Two identical pieces, meeting on the plane through both axes, form the run of a high-vacuum tee and the root of its side branch. We need 1,200 a year. Measured from the crossing of the axes, the run ends 98.8 mm out on each side, where each end enters a 101.9 mm socket, 6 mm deep, in a stainless flange. At right angles to the run, a stainless tube 101.6 mm outside and 97.6 mm inside butts on squarely at 57 mm. All these joints must be leak-tight, with a smooth passage as wide as that tube. The wall bears 1 bar from outside, up to 0.5 bar from inside on venting, and 80 Nm of bending from whatever hangs on the branch. It is baked at up to 150 °C and meets damp air.

The neighbours are stainless and damp air gets in, so I use 304, welded. The tube on the branch has a 2 mm wall, and I match it so that the bores are flush at the butt joint. At 1 bar that wall carries only 0.1 × 50.8 / 2 = 2.5 MPa; the bending at the root of the branch matters more.

Split on the plane of both axes, the piece has no undercut, so it can be pressed from 2 mm sheet and its seam edges milled flat. It is symmetrical about mid length, so one tool makes both halves.

The crotch gets a 4 mm radius outside and 6 mm inside, which keeps the wall even round the bend. The radius ends 54.8 mm from the run's axis and leaves 2.2 mm of straight collar before the joint at 57 mm, so that weld stays flat and out of the bend. The collar's edge stretches in pressing, and I expect about 1.7 mm there.

CAD program (CadQuery, mm):

```python
"""Run half. Along z, on the +x side of its seams, with half the collar toward -y at mid length."""

import cadquery as cq

ARM = 104.8  # 4 1/8 inch from the crossing of the axes to each sealing face
EDGE = 0.3  # chamfer round the outside of the run's ends
TUBE_D = 101.6
WALL = 2  # of tube and sheet alike
BORE = TUBE_D - 2 * WALL
COLLAR_END = 57  # from the run's axis to the ring seam
CROTCH_R = 4  # outside
FLANGE_T = 12
SOCKET_DEPTH = 6
TUBE_STOP = FLANGE_T - SOCKET_DEPTH  # from the sealing face to the tube's end
TUBE_END = ARM - TUBE_STOP  # from the crossing of the axes


def tee_form(diameter, crotch_r):
    """Run and collar as one solid, with a crotch that fades out on the flanks: the outer skin, or the passage."""
    run = (
        cq.Workplane("XY")
        .cylinder(2 * TUBE_END, diameter / 2)
        .rotate((0, 0, 0), (0, 0, 1), 90)
    )
    collar = (
        cq.Workplane(cq.Plane(origin=(0, 0, 0), xDir=(0, 0, -1), normal=(0, -1, 0)))
        .circle(diameter / 2)
        .extrude(COLLAR_END)
    )
    return run.union(collar).edges("%ELLIPSE").fillet(crotch_r)


half_space = cq.Workplane("YZ").rect(2 * ARM, 2 * ARM).extrude(ARM)

result = (
    tee_form(TUBE_D, CROTCH_R)
    .faces("|Z")
    .edges()
    .chamfer(EDGE)  # leads into the socket
    .cut(tee_form(BORE, CROTCH_R + WALL))
    .intersect(half_space)
)
```
